We need the separator between two cells of a PEM fuel cell stack, 400 a year. Hydrogen flows over one face, air over the other, each at up to 2 bar gauge, 60 to 80 °C, with pH 3 condensate. It carries 40 A through its thickness at no more than 0.7 A/cm².

Take the plate centre as datum. The outline matches 160 x 140 mm cooling plates. Tie rods in 5.4 mm sleeves stand at x ±73, y ±63 mm and clamp with 15 kN; neighbours must register within 0.2 mm.

Each face meets a diffusion layer and a rigid 0.45 mm membrane frame, flush when clamped. The frame's silicone beads are 0.7 mm wide and 0.6 mm high, and want about 25% squeeze. Frames and cooling plates will copy your gas openings and seal lines.

Limits: 1.5 mm thick, 200 g, 5 kPa air loss at 1.7 l/min. No budget for dies.

Acid, current and a thin gas-tight wall point to stainless steel 316L, coated to keep contact resistance low. With no money for dies, the blank is laser-cut and the grooves are milled.

Twelve channels, 1.2 mm wide and 0.4 mm deep, cross a 66 cm² field three times. That gives 0.6 A/cm² and an estimated 2 kPa of air loss. They join two ports on one diagonal. The same pattern turned over joins the other two, so both faces share one program.

Seal grooves 0.45 mm deep squeeze the beads by 25%. One loop surrounds the field and its ports; a ring closes off each port of the other gas. Back to back, these grooves leave 0.31 mm of the 1.21 mm sheet. A 1.0 mm sheet would leave only 0.10 mm.

The four corner holes are reamed to finish at 5.5 H7. Play on the sleeves is then at most 0.112 mm, and the same holes locate the plate for milling.

The part in CadQuery (millimetres):

```python
"""Bipolar plate."""

import math

import cadquery as cq

LENGTH, WIDTH, CORNER_R = 160, 140, 4
THICKNESS = 1.21  # stock sheet
HOLE_D, HOLE_INSET = 5.5, 7
HOLE_X, HOLE_Y = LENGTH / 2 - HOLE_INSET, WIDTH / 2 - HOLE_INSET
GROOVE_W = 1.2
CHANNEL_DEPTH = 0.4  # a third of the sheet stays as the web between the gases
CHANNELS, PITCH, BEND_R = 12, 2.75, 2.5
BAND = CHANNELS * PITCH
FIELD_X = 33.5  # the outermost channel of each reversal
PORT_W, PORT_L, PORT_R = 14, 37, 2
PORT_X, PORT_Y = 53.5, BAND
SEAL_INSET, SEAL_STEP_X, SEAL_R = 11.5, 39, 2.5
SEAL_X, SEAL_Y = LENGTH / 2 - SEAL_INSET, WIDTH / 2 - SEAL_INSET
RING_GAP = 2.5  # from the port's edge
BEAD_H = 0.6
SQUEEZE = 0.25
SEAL_DEPTH = BEAD_H * (1 - SQUEEZE)
UPPER_FACE = cq.Plane(origin=(0, 0, THICKNESS))


def outline(corners):
    """A closed outline on the upper face, from the (x, y, radius) of its square corners."""
    points = [cq.Vector(x, y, 0) for x, y, _ in corners]
    bends = []
    for i, (_, _, r) in enumerate(corners):
        corner = points[i]
        back = (points[i - 1] - corner).normalized() * r
        ahead = (points[(i + 1) % len(points)] - corner).normalized() * r
        middle = corner + (back + ahead) * (1 - math.sqrt(0.5))
        bends.append((corner + back, middle, corner + ahead, r))

    here = bends[-1][2]
    path = cq.Workplane(UPPER_FACE).moveTo(here.x, here.y)
    for start, middle, end, r in bends:
        if (start - here).Length > 1e-6:  # full-round reversals have no straight between bends
            path = path.lineTo(start.x, start.y)
        if r > 0:
            path = path.threePointArc((middle.x, middle.y), (end.x, end.y))
        here = end
    return path.close()


def channel(i):
    """Port to port. The outermost channel of one reversal is the innermost of the other, which evens their lengths."""
    j = CHANNELS - 1 - i
    y = (i - j) * PITCH / 2
    right, left = FIELD_X - i * PITCH, j * PITCH - FIELD_X
    right_r, left_r = min(BEND_R, BAND / 2 - y), min(BEND_R, BAND / 2 + y)

    def side(d):
        return [
            (-PORT_X, BAND - y + d, 0),
            (right + d, BAND - y + d, right_r + d),
            (right + d, y - d, right_r + d),
            (left + d, y - d, left_r - d),
            (left + d, -BAND - y + d, left_r - d),
            (PORT_X, -BAND - y + d, 0),
        ]

    corners = side(GROOVE_W / 2) + side(-GROOVE_W / 2)[::-1]
    return outline(corners).extrude(-CHANNEL_DEPTH)


def seal_area(d):
    """Round the field and its two ports, stepping in past the ports of the other gas."""
    half = [
        (SEAL_STEP_X + d, SEAL_Y + d, SEAL_R + d),
        (-SEAL_X - d, SEAL_Y + d, SEAL_R + d),
        (-SEAL_X - d, -d, SEAL_R + d),
        (-SEAL_STEP_X - d, -d, SEAL_R - d),
    ]
    return outline(half + [(-x, -y, r) for x, y, r in half]).extrude(-SEAL_DEPTH)


def ring_area(d):
    """Round the ports of the other gas."""
    gap = RING_GAP + d
    return (
        cq.Workplane(UPPER_FACE)
        .pushPoints([(PORT_X, PORT_Y), (-PORT_X, -PORT_Y)])
        .rect(PORT_W + 2 * gap, PORT_L + 2 * gap)
        .extrude(-SEAL_DEPTH)
        .edges("|Z")
        .fillet(PORT_R + gap)
    )


ports = (
    cq.Workplane()
    .rarray(2 * PORT_X, 2 * PORT_Y, 2, 2)
    .rect(PORT_W, PORT_L)
    .extrude(THICKNESS)
    .edges("|Z")
    .fillet(PORT_R)
)
plate = (
    cq.Workplane()
    .rect(LENGTH, WIDTH)
    .extrude(THICKNESS)
    .edges("|Z")
    .fillet(CORNER_R)
    .cut(ports)
)
plate = (
    plate.copyWorkplane(cq.Workplane(UPPER_FACE))
    .rarray(2 * HOLE_X, 2 * HOLE_Y, 2, 2)
    .hole(HOLE_D)
)

grooves = [channel(i) for i in range(CHANNELS)]
grooves += [area(GROOVE_W / 2).cut(area(-GROOVE_W / 2)) for area in (seal_area, ring_area)]
for groove in grooves:
    # the same pattern turned over joins the air ports
    turned = groove.rotate((0, 0, THICKNESS / 2), (1, 0, THICKNESS / 2), 180)
    plate = plate.cut(groove).cut(turned)

result = plate
```
